Our gas regulator needs its valve seat, the ring against which a steel poppet shuts. We build 1,000 a year.

The seat lies on a shelf in a 19 mm pocket; the shelf's inner bore is 15 mm. Heights start at the shelf. A steel holder with a 10 mm bore covers the seat at 3 mm, and a ring on it, 15.8 to 17 mm in diameter, presses 0.25 mm deeper. The poppet closes from below. Its 140° cone is 9 mm across at shelf height when shut, and its 3.85 mm pin passes up through the seat. It opens by 0.8 mm.

Supply is 10 to 17.2 bar, proof 26. Supply pressure on the shut area disturbs a diaphragm of about 1,160 mm², and delivery may drift by only 0.5 bar over the supply's range. Full flow needs 2.2 mm² of opening.

Gases are argon, helium, nitrogen and oxygen, without rubber or grease, at −26 to 74 °C.

Drift sets the bore. The poppet shuts on a ring between 8 and 9 mm, at most 64 mm², so a 7.2 bar fall in supply shifts delivery by 7.2 × 64 / 1,160 = 0.4 bar. A 12 mm bore, shutting on up to 13 mm or 133 mm², would give 0.8 bar and fail. Flow does not suffer: at 0.8 mm lift the gap is π × 8 × 0.8 × cos 20° = 19 mm².

PFA contains no rubber, suits oxygen, and yields enough for the holder's ring to sink in and seal. The seat is turned from rod.

Its lower inner edge is cut to the poppet's 140° over 0.5 mm of radius. Supply pressure presses there with 1.72 × 64 = 110 N on 13.4 mm², about 8 MPa.

The seat is 18.9 mm across, so the pocket's wall stops it from creeping outwards. Its full 3 mm thickness carries the 1 mm that overhangs the holder's bore.

The part in FreeCAD (millimetres):

```python
"""Regulator seat."""

from math import radians, tan
import FreeCAD as App
import Part
from FreeCAD import Vector

SEAT_D = 19
SEAT_BORE = 8
SEAT_T = 3
SEAT_LAND = 0.5
CONE_RISE = tan(radians(20))


def half_section(*corners):
    """Face to revolve, through (diameter, z)."""
    points = [Vector(d / 2, 0, z) for d, z in corners]
    return Part.Face(Part.makePolygon(points + points[:1]))


# the holder's bead sinks into it
seat = half_section(
    (SEAT_BORE, SEAT_LAND * CONE_RISE), (SEAT_BORE + 2 * SEAT_LAND, 0),
    (SEAT_D - 0.1 - 2 * 0.4, 0), (SEAT_D - 0.1, 0.4),
    (SEAT_D - 0.1, SEAT_T), (SEAT_BORE, SEAT_T),
).revolve(Vector(0, 0, 0), Vector(0, 0, 1), 360)

result = seat
Part.show(result)
```
